Dirt must stay in a pool cleaner's lift-out basket until its owner opens the top with one hand and no tools. The basket's mouth has a rebate of 211 × 146 mm, 2 mm deep, with two bridged slots 21 mm wide at ±60 mm in its rear edge, and a keeper 20 mm high at the middle of its front edge with a slot 22 mm wide that ends 16.2 mm above the rim; a folded carrying bail lies 1.5 mm above the rim, its two 4 mm pins jut in at the middle of the short sides, 3.5 to 7.5 mm above the rim, with 210 mm between their ends, and the machine's lid is 30 mm above the rim in front. As the machine sinks, 0.65 litres of air must leave through the cover in about two seconds, past a silicone flap of 52 × 42 mm held by two 2.9 × 9.5 mm thread-forming screws 40 mm apart, 5 mm from one edge; with the pump running, the pressure below is up to 2 kPa lower than above, and 20,000 are needed a year.

ABS is stiff enough for a flat plate and springy enough for a latch, so one injection moulding does both. The plate is 2 mm thick with 0.3 mm of play in the rebate.

Two tongues go under the rear bridges. In front an upright leaf, 20 mm wide and 1.6 mm thick, hooks 1.2 mm into the keeper with a barb. A rib 12 mm behind it takes the thumb, so the owner pinches the two together, with about 8 N by estimate, and lifts. With plain edges the cover would then catch on the bail's pins: it is 210.4 mm wide, and they leave 210 mm. So each short edge has a notch at its middle, 10 mm long and 0.6 mm deep, which clears the pin by about 0.4 mm; the plate still overlaps the rebate's floor there.

Four ribs run from front to rear, 5 mm deep below. At 2 kPa a strip 50 mm wide and 145 mm long sees about 11 MPa at the ribs' edge. Above the plate they rise 1.5 mm and carry the folded bail.

Three 8 mm holes let the air out at about 2 m/s. The flap lies on top, so suction closes it.

The model, in build123d:

```python
"""Basket cover. Its plate lies on z = 0, the rebate's floor, about its middle; the rim is at z = 2, and the front is toward -y. COVER_Z is that floor's height in the machine. It bears the pump's suction and the folded bail, but not the basket's weight. Pinching the leaf toward the finger rib frees its front; its tongues then slide out."""

import math
from build123d import *

FINE = 0.6
SEAM = 0.3
SMALL_PILOT = 2.3
SMALL_BOSS = 6.2
SIDES = (1, -1)  # left, right


def pairs(*points):
    """Each point on the left, and its twin on the right."""
    return [(side * x, *rest) for x, *rest in points for side in SIDES]


DRAIN_SCREW = (20, -20)
DECK_Z = 177
BASKET = (212, 147)
BASKET_CORNER = 13
BASKET_WALL = 2
REBATE = 1.5
COVER_Z = DECK_Z + BASKET_WALL
TONGUES, TONGUE_W = (-60, 60), 20
LEAF, LEAF_LEAN, BARB_Z, BARB = (20, 1.6, 24), 3, 16, 1.2  # the cover's latch: width, thickness and height of its leaf; 8 N opens it
AIR_Y, AIR_HOLE, AIR_PITCH = 24, 8, 14  # three holes in the cover, behind its middle, let the basket's air out under a flap
BAIL_Z = 186.5
BAIL_H = 8
PIN_NOTCH = (0.6, 10)  # depth and length of the notch in each short edge, which passes the bail's pin


def spots(points, d, plane):
    with BuildSketch(plane) as sketch:
        with Locations(*points):
            Circle(d / 2)
    return sketch.sketch


def lean(height, angle=FINE):
    return abs(height) * math.tan(math.radians(angle))


def bosses(points, d, root, tip, plane=Plane.XY, mode=Mode.ADD, draft=FINE):
    """Round drafted bosses, d across at the tip; subtracted, they are wells with their mouth at root."""
    way = plane.z_dir * math.copysign(1, tip - root)
    add([Solid.make_cone(d / 2 + lean(tip - root, draft), d / 2, abs(tip - root), Plane(plane.from_local_coords((*p, root)), z_dir=way)) for p in points], mode=mode)


def holes(points, d, start, end, plane=Plane.XY):
    extrude(spots(points, d, plane.offset(start)), end - start, mode=Mode.SUBTRACT)


def oblong(points, size, z, corner=0, plane=Plane.XY):
    with BuildSketch(plane.offset(z)) as sketch:
        with Locations(*points):
            RectangleRounded(*size, corner) if corner else Rectangle(*size)
    return sketch.sketch


def pads(points, size, root, tip, corner=0, draft=FINE, plane=Plane.XY, mode=Mode.ADD):
    """Ribs, pads and (subtracted) pockets: size at root, narrowing toward tip."""
    less = lean(tip - root, draft)
    narrow = (size[0] - 2 * less, size[1] - 2 * less)
    add([Solid.make_loft([oblong([p], size, root, corner, plane).wire(), oblong([p], narrow, tip, corner and corner - less, plane).wire()], ruled=True)
         if corner else Solid.make_wedge(size[0], abs(tip - root), size[1], less, less, size[0] - less, size[1] - less, wedge_plane(plane, p, size, root, tip)) for p in points], mode=mode)


def wedge_plane(plane, point, size, root, tip):
    way = math.copysign(1, tip - root)
    return Plane(plane.from_local_coords((point[0] - size[0] / 2, point[1] + way * size[1] / 2, root)), x_dir=plane.x_dir, z_dir=plane.y_dir * -way)


def outline(points, plane):
    """A closed outline; a third number rounds that corner."""
    with BuildSketch(plane) as sketch:
        with BuildLine():
            Polyline(*(p[:2] for p in points), close=True)
        make_face()
        for x, y, r in (p for p in points if len(p) == 3):
            fillet(vertices().sort_by_distance((x, y))[0], r)
    return sketch.sketch


def across(profile, mode, half=200):
    """A side view of (y, z) run through the whole width."""
    extrude(outline(profile, Plane.YZ.offset(-half)), 2 * half, dir=(1, 0, 0), mode=mode)


SEAT = [v + 2 * (REBATE - BASKET_WALL) for v in BASKET]
COVER = [v - 2 * SEAM for v in SEAT]
COVER_RIBS = (-75, -28, 28, 75)  # the folded bail lies on them
AIR_SCREWS = pairs((DRAIN_SCREW[0], AIR_Y + DRAIN_SCREW[1]))

(wide, thick, high), edge, top = LEAF, -COVER[1] / 2, BASKET_WALL
tip, catch = edge - SEAM - lean(BARB_Z) - BARB, top + BARB_Z
with BuildPart() as cover:
    pads([(0, 0)], COVER, 0, top, corner=BASKET_CORNER - 0.7, draft=3)
    pads([(x, -edge) for x in TONGUES], (TONGUE_W, 6.5), 0, top, corner=1.5, draft=3)
    pads(pairs((COVER[0] / 2, 0)), (2 * PIN_NOTCH[0], PIN_NOTCH[1]), top, 0, mode=Mode.SUBTRACT)  # the bail's pins leave less than the plate's width
    pads([(x, 0) for x in COVER_RIBS], (1.5, COVER[1] - 22), top, BAIL_Z - BAIL_H / 2 - COVER_Z)
    pads([(x, 0) for x in COVER_RIBS], (1.5, COVER[1] - 12), 0, -5)
    with BuildPart():
        across([(edge, 0), (edge + thick, 0), (edge + thick - 0.3, top + high), (edge - 0.1, top + high), (edge - 0.15, catch), (tip, catch), (tip, catch - 0.6), (edge - 0.15, catch - 4.5)], Mode.ADD, wide)
        pads([(0, edge)], (wide, 20), 0, top + high, draft=LEAF_LEAN, mode=Mode.INTERSECT)
    pads([(0, edge + 12)], (wide, 2.2), top, catch + 3)
    holes([(k * AIR_PITCH, AIR_Y + 4) for k in (-1, 0, 1)], AIR_HOLE, 0, top)  # 0.65 litres of air leave in two seconds; the pump sucks the flap shut
    bosses(AIR_SCREWS, SMALL_BOSS, 0, -5)
    holes(AIR_SCREWS, SMALL_PILOT, -5, top)

result = cover.part
```
